- Leads pumped gas out of the side of an upright diffusion pump and up to its backing joint. Oil that condenses in it must run back into the pump.
- Datum: the pump's axis, and the inlet joint at its top.
- Barrel: 114.3 mm outside, 108.3 mm bore. Its port is a 25 mm hole with a level axis, 396 mm below the joint. The joint there must be within reach from outside, all round.
- Foreline flange: socket 25.4 mm in diameter, open downward. Its shoulder is 204 mm below the joint, its axis upright and 124 mm from the pump's.
- An ejector with a 14 mm mouth blows into the port.
- A straight baffle 20 mm in diameter hangs in from the flange, down to 308 mm.
- A 6 mm water coil is threaded on from the port end before the arm is fitted.
- Outside pressure 1 bar; 200 pieces a year.

This is one piece of 25 x 2 mm tube in 304L with a single 90° bend, so the only seams are at its ends. It leaves the barrel level and then rises, with no low point outside the barrel where oil could collect.

- **Bend radius 50 mm, two diameters.** It leaves 124 - 50 - 57.15 = 16.9 mm of straight tube outside the barrel for the weld. A radius of 62.5 mm would leave 4.4 mm.
- **Upright leg 142 mm.** It runs straight from 346 mm up to the socket's shoulder at 204 mm. The baffle ends at 308 mm, 38 mm clear of the bend.
- **Bore 21 mm.** It takes in the ejector's 14 mm jet and leaves the baffle 0.5 mm all round. The 2 mm wall sees only 0.1 x 25/(2 x 2) = 0.6 MPa from outside air.
- **Root.** The tube goes into the barrel's wall and is cut square. Its end is flush with the bore at top and bottom and 1.5 mm short of it at the sides, so it stays clear of the jet stack's way in.

The model, in CadQuery:

```python
"""Foreline arm.

The origin is the centre of its port end, 54.15 mm from the pump's axis and
396 mm below the inlet joint; x points away from the pump's axis, y up.
"""

import cadquery as cq

FORE_T = 14
SOCKET = 8
BARREL_D = 114.3
PIPE_WALL = 3
BARREL_BORE = BARREL_D - 2 * PIPE_WALL
ARM_D = 25
ARM_WALL = 2
ARM_Z = 396
ARM_OUT = 124
ARM_R = 50
FORE_Z = 198

d = ARM_D
wall = ARM_WALL
out = ARM_OUT - ARM_R - BARREL_BORE / 2
along = ARM_Z - ARM_R - FORE_Z - FORE_T + SOCKET

stub = cq.Workplane("YZ").circle(d / 2).circle(d / 2 - wall).extrude(out)
bend = (
    cq.Workplane("YZ", origin=(out, 0, 0))
    .circle(d / 2)
    .circle(d / 2 - wall)
    .revolve(90, (ARM_R, 0, 0), (ARM_R, 1, 0))
)
leg = (
    cq.Workplane("XZ", origin=(out + ARM_R, ARM_R, 0))
    .circle(d / 2)
    .circle(d / 2 - wall)
    .extrude(-along)
)

result = stub.union(bend).union(leg)
```
